Leaks from a mixproof valve must fall out freely under its housing, and rinsing liquid at 2 to 5 bar, from a G1/8 union at the side, must be sprayed up into the hollow shaft there. Heights count from the end of the housing's 74.2 mm spigot, which carries a 69 x 3 O-ring at +3.2 and, from +7 to +9.5, an 84 mm flange with three 40° notches down to 79.4 mm; above the flange the neck is 79 mm, and the housing widens at +13. When the valve opens, the 62 mm shaft comes down to -37, its 59 mm skirt to -48 and its central hub and rod, 20 mm across, to -72, while the ring-shaped space between hub and skirt, 53 mm outside, is crossed by thin spokes at +16; the part comes off by hand for the yearly seal change, meets hot cleaning agents, and is needed 1,800 times a year.

A drain, a spray pipe and a quick fastening have to fit round a moving shaft. Injection moulding makes them one piece, and glass-filled polypropylene stands the cleaning agents.

The sleeve ends 77 mm below the spigot's end, 5 mm beyond the rod at its lowest. Its wall is about 3 mm, and its bore leaves the open shaft about 1 to 1.7 mm all round. The feed pipe crosses at -60, with its top 6 mm under the lowered skirt. From it a riser of 7 mm bore climbs 18 mm off the axis, between hub and skirt, and stops at +8, 8 mm short of the spokes.

The mould's halves meet inside at the feed pipe, so the bore widens slightly both ways from there.

Three 30° claws pass the notches. After a turn of 36° they lie 2 mm deep behind the flange, against stops. The collar is open under each claw, which lets the mould reach it and lets water out. A second boss above the port is moulded shut.

The part in CadQuery (millimetres):

```python
"""Spray connection. z = 0 is the sleeve's lower end; the end of the housing's spigot, the brief's datum, is at z = 77."""

from math import radians, tan
import cadquery as cq

SLIP = 0.1
RUN = 0.2
LOOSE = 0.4
EDGE, LEAD = 0.5, 1.5  # broken edge, lead-in
DRAFT = 1  # degrees, on mouldings
G8_D = 9.73
G8_CORE = 8.8
G8_DEPTH = 8.5
SPIGOT_D = 74.2
SPIGOT_Z = 77
CATCH_D = 84
CATCH_Z = 84
CATCH_TOP_Z = 86.5
NOTCH_ANGLES = (45, 165, 285)
PORT_DRILLED = 10
SLEEVE_D, SLEEVE_WALL, SLEEVE_DRAFT, SLEEVE_COLLAR_D, SLEEVE_TOP_Z = 69, 3, 1.2, 92, 89.5
UNION_Z, UNION_R, VENT_Z, SLEEVE_BOSS_D = 17, 48, 61, 17
VENT_PLUG_D, VENT_PLUG_H, VENT_CORE_D, VENT_RIB_R, VENT_RIB_W = 13, 5, 9, 39, 3
RISER_R, RISER_D, RISER_BORE, RISER_TOP_Z, FEED_D = 18, 10, 7, 85, 12
CLAW_BORE = 80
CLAW_ARC = 30
CLAW_STOP_ARC = 4


def outline(points):
    """A half section through (radius, height). A third size rounds that corner."""
    wire = cq.Wire.makePolygon([cq.Vector(p[0], 0, p[1]) for p in points], close=True)
    for r, z, size in (p for p in points if len(p) == 3):
        corner = min(wire.Vertices(), key=lambda v: (v.Center() - cq.Vector(r, 0, z)).Length)
        wire = wire.fillet2D(size, [corner])
    return cq.Workplane("XZ").newObject([wire]).toPending()


def swept(points, start=0, arc=360):
    """A half section, turned about the axis from the angle start onward."""
    return outline(points).revolve(arc, (0, 0, 0), (0, 1, 0)).rotate((0, 0, 0), (0, 0, 1), start)


def boss(d, length, draft=DRAFT):
    """A moulded boss that is d across at z = 0 and grows from there down."""
    return cq.Solid.makeCone(
        d / 2, d / 2 + length * tan(radians(draft)), length, cq.Vector(0, 0, 0), cq.Vector(0, 0, -1))


def cored_hole(d, depth, draft=DRAFT / 2):
    return boss(d, depth, -draft)


def g8_port(depth=PORT_DRILLED):
    # ISO 228 G1/8, from z = 0 down
    return swept([
        (0, 0), (G8_D / 2 + RUN, 0), (G8_D / 2, -RUN), (G8_D / 2, -G8_DEPTH),
        (G8_CORE / 2, -G8_DEPTH), (G8_CORE / 2, -depth), (0, -depth)]).val()


def facing(r, z):
    """A place on the +y side that looks outward; its y runs up."""
    return cq.Location(cq.Plane(origin=(0, r, z), xDir=(-1, 0, 0), normal=(0, 1, 0)))


# It is pushed over the greased O-ring and turned to its stops; three claws then lie 2 deep behind the housing's notched flange
outer, inner, collar = SLEEVE_D / 2, SLEEVE_D / 2 - SLEEVE_WALL, SLEEVE_COLLAR_D / 2
seat, claw, catch, lip, trough = (SPIGOT_D + LOOSE) / 2, CLAW_BORE / 2, CATCH_D / 2, CATCH_Z - RUN, CATCH_Z - 2
union, vent, reach = facing(UNION_R, UNION_Z), facing(UNION_R, VENT_Z), UNION_R - RISER_R

part = swept([
    (0, 0), (outer, 0, 1), (outer + SLEEVE_DRAFT, SPIGOT_Z - 4.5, 2), (collar - RUN, trough - 1, 4),
    (collar, SLEEVE_TOP_Z), (0, SLEEVE_TOP_Z)])
for place in (union, vent):
    part = part.union(boss(SLEEVE_BOSS_D, reach).moved(place))
rib = (
    cq.Workplane("XZ", origin=(0, VENT_RIB_R, (VENT_Z + SPIGOT_Z) / 2))
    .rect(VENT_RIB_W, SPIGOT_Z - VENT_Z)
    .extrude(VENT_RIB_R - inner, taper=-DRAFT)
)
part = part.union(rib)
part = part.cut(swept([
    (0, 0), (inner + LOOSE, 0), (inner, UNION_Z), (inner + SLEEVE_DRAFT, SPIGOT_Z, 1), (seat - 0.03, SPIGOT_Z), (seat + 0.03, lip - LEAD),
    (seat + EDGE, lip), (claw - EDGE, lip), (claw - LOOSE, trough), (catch + RUN, trough), (catch + 0.35, SLEEVE_TOP_Z), (0, SLEEVE_TOP_Z)]))

for a in NOTCH_ANGLES:
    back = [(claw + SLIP, SLEEVE_TOP_Z), (catch + 1, SLEEVE_TOP_Z)]
    part = part.union(swept(
        [(claw, CATCH_TOP_Z + RUN), *back, (catch + 1, CATCH_TOP_Z + RUN)], a - CLAW_ARC - 1, CLAW_ARC))
    part = part.union(swept(
        [(claw - 1, trough), (claw - 1, lip), (claw - SLIP, lip), (claw, CATCH_TOP_Z + RUN), *back, (catch + 1, trough)],
        a - 1, CLAW_STOP_ARC))

# Under each claw of the sleeve its collar is open, and drains
wall, low, high = catch + LOOSE, SPIGOT_Z - SLEEVE_WALL, CATCH_TOP_Z + RUN
for a in NOTCH_ANGLES:
    part = part.cut(swept(
        [(claw - RUN, low), (wall + RUN, low), (wall, high), (claw, high)], a - CLAW_ARC - 1, CLAW_ARC))

feed = (
    cq.Workplane("XZ", origin=(0, UNION_R, UNION_Z))
    .circle(FEED_D / 2)
    .extrude(reach + FEED_D / 2)
    .faces("<Y")
    .edges()
    .fillet(FEED_D / 2 - EDGE)
)
part = part.union(feed)

riser = cq.Location((0, RISER_R, RISER_TOP_Z))
part = (
    part
    .union(boss(RISER_D, RISER_TOP_Z - UNION_Z, DRAFT / 2).moved(riser))
    .cut(cored_hole(RISER_BORE, RISER_TOP_Z - UNION_Z).moved(riser))
    .cut(g8_port().moved(union))
    .cut(cored_hole(RISER_BORE, reach + RISER_BORE / 2 - LOOSE).moved(union))
)

# the unused vent port is moulded shut in the shape of its plug
plug = facing(UNION_R + VENT_PLUG_H, VENT_Z)
part = (
    part
    .union(boss(VENT_PLUG_D, VENT_PLUG_H).moved(plug))
    .cut(cored_hole(VENT_CORE_D, UNION_R + VENT_PLUG_H - outer - 1).moved(plug))
)

result = part
```
